In a spring-applied brake, three of these stand between the magnet core and the end plate, on a 92 mm circle, and an M5 bolt passes through each into the core. They decide how far the armature can move. Between core and end plate lie the armature, 7.6 mm, and the lined disc, 6 mm; the free gap must be 0.2 mm. Core and end plate each have a 7 mm seat, 2.5 mm deep, around the bolt. The armature slides along the spacers in slots 10.4 mm wide and leans on them when the brake holds. In all they pass 25 N·m to the core, and one may have to carry it alone. Dry, dusty with lining wear, up to 120 °C. 4,500 a year.

The gap is the sum of the stack: 0.2 + 7.6 + 6 = 13.8 mm between the shoulders. That is the one length that matters. Spacers are matched to their armature and disc within 0.03 mm, because an error goes straight into a 0.2 mm gap.

Round and small, the part is turned from free-cutting steel bar, tumbled and blackened.

The body is 10 mm across, which gives the armature's slots 0.4 mm of play. A spigot at each end, 6.96 mm across and 2 mm long, fits the 7 mm seats and stops 0.5 mm short of their floors, so the shoulders always seat first. The 5.3 mm bore clears the bolt.

The spigots take the torque, not the bolts. If one spacer carries it all, the force is 25 / 0.046 = 543 N. Over the spigot's 16 mm² this is 34 MPa in shear.

CAD program (CadQuery, mm):

```python
"""Brake spacer."""

import cadquery as cq

PLAY = 0.04
AIR_GAP = 0.2
ARMATURE_T = 7.6
DISC_T = 6
SPACER_D, SPACER_PILOT, SPACER_SPIGOT = 10, 7, 2

SPACER_L = AIR_GAP + ARMATURE_T + DISC_T  # sets the air gap; spacers are matched to armature and disc within 0.03

spigots = (
    cq.Workplane("XY", origin=(0, 0, -SPACER_SPIGOT))
    .circle((SPACER_PILOT - PLAY) / 2)
    .extrude(SPACER_L + 2 * SPACER_SPIGOT)
    .faces("<Z or >Z")
    .edges()
    .chamfer(0.3)
)

body = (
    cq.Workplane("XY")
    .circle(SPACER_D / 2)
    .extrude(SPACER_L)
    .union(spigots)
    .faces(">Z")
    .workplane(origin=(0, 0, 0))
    .hole(5.3)
)

result = body
```
